The end of a gantry's floor track is open and needs a cover against dirt and fingers. Take x from the track's middle and z from the floor, in mm.

- Two end blocks behind it have M6 threads: x = ±410 at z = 150, 235 and 377, and x = ±450 at z = 377.
- Side guards meet it. Their outer faces are at x = ±448 below z = 262 and at ±468 above, up to z = 400.
- A cable chain 150 wide runs centred on x = 163, its underside at z = 234. Its bend is about 435 high.
- When the gantry overruns into its buffers, this bend comes 33 beyond the cover's outer face and must not touch it.
- It carries no load but a knock. 50 a year.

Only the overrun makes this more than a plain cover. The chain's bend is taller than the cover, so a closed hole would not do. A notch open at the top lets it pass.

The notch runs from x = 42 to 277, while the chain takes 88 to 238. That leaves 46 and 39 mm at the sides for a chain that sways. Its floor is at z = 230, 4 mm under the chain. Below it a strip 105 mm high, down to z = 125, ties the two halves together.

A bare notch would miss the plate's purpose: it leaves an opening 235 mm wide and 170 high, through which dirt comes in and a hand reaches the moving bend. So a hood of 3 mm S235 is welded round the notch on the outer face: 160 mm deep inside, closed in front, below and at the sides, and open at the top at z = 400. In an overrun that leaves 127 mm ahead of the bend, room enough for an arm.

A strip bent to a U makes the hood's floor and sides, and a flat piece its front. The walls stand flush with the notch's edges and are welded from outside, so the chain keeps its room to sway.

The hood closes the end only as high as the rest of the cover. Above it the bend stands free, up to about z = 669, and a hand still reaches it over the top. So the gantry may run only inside a fence whose gate stops it when opened.

The plate is 3 mm S235, laser cut and left flat. Its outline steps with the guards, so the edges finish flush, and the outer corners are rounded to 2 mm. Eight holes of 6.6 mm take the M6 screws.

CAD program (build123d, mm):

```python
"""Near end plate. Its notch clears the cable chain's bend when the carriage overruns into the buffers, and a hood guards the notch.

Drawn lying: y is the height over the floor, and z = 0 is the face that lies on the end blocks.
"""

from build123d import *

EX, EY, EZ = Vector(1, 0, 0), Vector(0, 1, 0), Vector(0, 0, 1)


def at(origin=(0, 0, 0), z=EZ, x=None):
    """The place whose axes z and x point these ways."""
    return Location(Plane(origin, x_dir=x or (EY if abs(z.X) > 0.99 else EX), z_dir=z))


def grid(xs, ys, zs):
    """A point for each x, y and z; each is one number or several."""
    xs, ys, zs = [v if isinstance(v, (tuple, list)) else (v,) for v in (xs, ys, zs)]
    return [Vector(x, y, z) for x in xs for y in ys for z in zs]


CLEAR = {3: 3.4, 4: 4.5, 5: 5.5, 6: 6.6, 8: 9, 10: 11, 12: 13.5, 16: 17.5, 20: 22}
BEAM = 200
BEAM_X = 345
BED_SIDE = BEAM_X + BEAM / 2
GUARD_X = 468
GUARD_TOP = 400
GUARD_STEP = 262
GUARD_T = 3
END_LOW, NOTCH_X, NOTCH_Z = 125, (42, 277), 230
HOOD_DEPTH = 160  # inside, from the plate's outer face; the bend comes 33 into it
END_SCREWS = grid(410, (150, 235, 377), GUARD_T) + grid(450, 377, GUARD_T)
END_PLATE_SCREWS = END_SCREWS + [Vector(-p.X, p.Y, p.Z) for p in END_SCREWS]


def bosses(points, way, d, height, mode=Mode.ADD):
    """Cylinders that rise from the points."""
    with Locations(*[at(p, way) for p in points]):
        Cylinder(d / 2, height, align=(Align.CENTER, Align.CENTER, Align.MIN), mode=mode)


def holes(points, way, d, depth):
    """Holes into a face that looks that way."""
    bosses(points, -way, d, depth, Mode.SUBTRACT)


def lifted(points, z):
    return [Vector(p.X, p.Y, z) for p in points]


def outline(points, radius=0):
    """A polygon, its corners rounded."""
    area = sum(a[0] * b[1] - b[0] * a[1] for a, b in zip(points, [*points[1:], points[0]]))
    with BuildSketch() as shape:
        Polygon(*(points if area > 0 else points[::-1]), align=None)
        if radius:
            fillet(shape.vertices(), radius)
    return shape.sketch


def oblong(w, h, radius=0, centre=(0, 0)):
    x, y = tuple(centre)[:2]
    return outline([(x - w / 2, y - h / 2), (x + w / 2, y - h / 2), (x + w / 2, y + h / 2), (x - w / 2, y + h / 2)], radius)


def plate(shape, t, drilled=(), windows=()):
    """A flat plate on z = 0; drilled lists (points, diameter)."""
    with BuildPart() as part:
        with BuildSketch():
            add(shape)
            for window in windows:
                add(window, mode=Mode.SUBTRACT)
        extrude(amount=t)
        for points, d in drilled:
            holes(lifted(points, t), EZ, d, t)
    return part.part


def notch(wall=0):
    """The notch, or with a wall the outside of its hood; it runs on over the plate's top."""
    return oblong(NOTCH_X[1] - NOTCH_X[0] + 2 * wall, 400 + 2 * wall, 5 + wall, (sum(NOTCH_X) / 2, NOTCH_Z + 200))


windows = [notch()]
above = oblong(2 * GUARD_X, 400, 0, (0, GUARD_TOP + 200))  # the hood ends level with the plate

half = [(BED_SIDE + GUARD_T, END_LOW), (BED_SIDE + GUARD_T, GUARD_STEP), (GUARD_X, GUARD_STEP), (GUARD_X, GUARD_TOP)]

with BuildPart() as part:
    add(plate(outline([*half, *[(-x, z) for x, z in half[::-1]]], 2), GUARD_T, [(END_PLATE_SCREWS, CLEAR[6])], windows))
    add(Pos(0, 0, GUARD_T) * plate(notch(GUARD_T), HOOD_DEPTH, windows=[*windows, above]))  # the hood's floor and sides
    add(Pos(0, 0, GUARD_T + HOOD_DEPTH) * plate(notch(GUARD_T), GUARD_T, windows=[above]))  # its front

result = part.part
```
